We need the cap that a thumb presses to switch a small quadcopter on and off. It rides on a tactile switch and shows through a round hole in the top shell.

Heights are from the top face of the circuit board, on the switch's axis. The switch's knob is 3.5 mm across, ends at 9.5 mm, and comes out of a 6 mm square body at 3.5 mm. It moves 0.25 mm at 1.6 N. The shell's hole is 10.1 mm across. Its collar, 12.1 mm outside, ends at 10.2 mm, and the shell's outer surface lies at about 11.9 mm.

The cap goes on the switch before the shell is closed. It must not fall out afterwards, and the shell must never hold it down. 200,000 a year, indoor and garden use.

The cap has to grip a 3.5 mm knob, fill a 10.1 mm hole loosely and stay captive. It is a round ABS moulding, parted at its flange, with about 1 mm of wall. Only over the knob is it 2.8 mm thick, so the middle of the face may sink a little.

A central socket of 3.45 mm presses onto the knob over 2.8 mm, with a 0.3 mm lead-in at its mouth. The skirt is 9.6 mm across and leaves 0.25 mm all round in the shell.

The flange is 11.6 mm wide, so it cannot pass the hole. Its top sits at 9.8 mm, 0.4 mm below the collar, which keeps the shell from pressing the switch.

The top stands at 12.4 mm, about 0.5 mm proud of the shell. Its face is dished by 0.5 mm inside a rim, with a low dome in the middle, so a thumb finds it by feel.

The part in FreeCAD (millimetres):

```python
"""Power button. The switch's axis is z, and the circuit board's top face lies at z = 22.8 (BOARD_Z + BOARD_T), not at 0."""

import math

import FreeCAD as App
import Part
from FreeCAD import Vector

WALL = 1.0
LEAD_IN = 0.3
BUTTON_D = 9.6
BUTTON_TOP = 35.2
BUTTON_DISH = 0.5
BUTTON_DOME_D = 5
BUTTON_SEAT = 33
BUTTON_FLANGE_D = 11.6
BUTTON_SOCKET = 2.8
BUTTON_GRIP = 0.05
BUTTON_FLANGE_Z = BUTTON_SEAT - 0.4  # the button is pressed on its switch, and stands clear so that the shell never holds it pressed
BOARD_T = 0.8
BOARD_Z = 22
SWITCH_H = 9.5
SWITCH_KNOB_D = 3.5

r, dome, bore, knob = BUTTON_D / 2, BUTTON_DOME_D / 2, (SWITCH_KNOB_D - BUTTON_GRIP) / 2, BOARD_Z + BOARD_T + SWITCH_H
mouth, hollow, dish = knob - BUTTON_SOCKET, BUTTON_TOP - BUTTON_DISH - WALL, BUTTON_TOP - BUTTON_DISH

points = [(0, BUTTON_TOP - 0.1), (0, knob), (bore, knob), (bore, mouth + LEAD_IN), (bore + LEAD_IN, mouth), (bore + 0.95, mouth), (bore + WALL, hollow), (r - WALL - 0.05, hollow),
          (r - WALL, BUTTON_FLANGE_Z - WALL), (BUTTON_FLANGE_D / 2, BUTTON_FLANGE_Z - WALL), (BUTTON_FLANGE_D / 2, BUTTON_FLANGE_Z), (r, BUTTON_FLANGE_Z), (r - 0.05, BUTTON_TOP - 0.3),
          (r - 0.35, BUTTON_TOP), (r - 1, BUTTON_TOP), (r - 1.6, dish), (dome, dish)]
points = [Vector(x, 0, z) for x, z in points]
outline = Part.makePolygon(points)

# the dome's arc is level at the axis, so its centre lies on the axis
rise = BUTTON_TOP - 0.1 - dish
dome_r = (dome ** 2 + rise ** 2) / (2 * rise)
half = math.asin(dome / dome_r) / 2
middle = Vector(dome_r * math.sin(half), 0, BUTTON_TOP - 0.1 - dome_r * (1 - math.cos(half)))
arc = Part.Arc(points[-1], middle, points[0]).toShape()

profile = Part.Face(Part.Wire(outline.Edges + [arc]))
button = profile.revolve(Vector(0, 0, 0), Vector(0, 0, 1), 360)

result = button
Part.show(result)
```
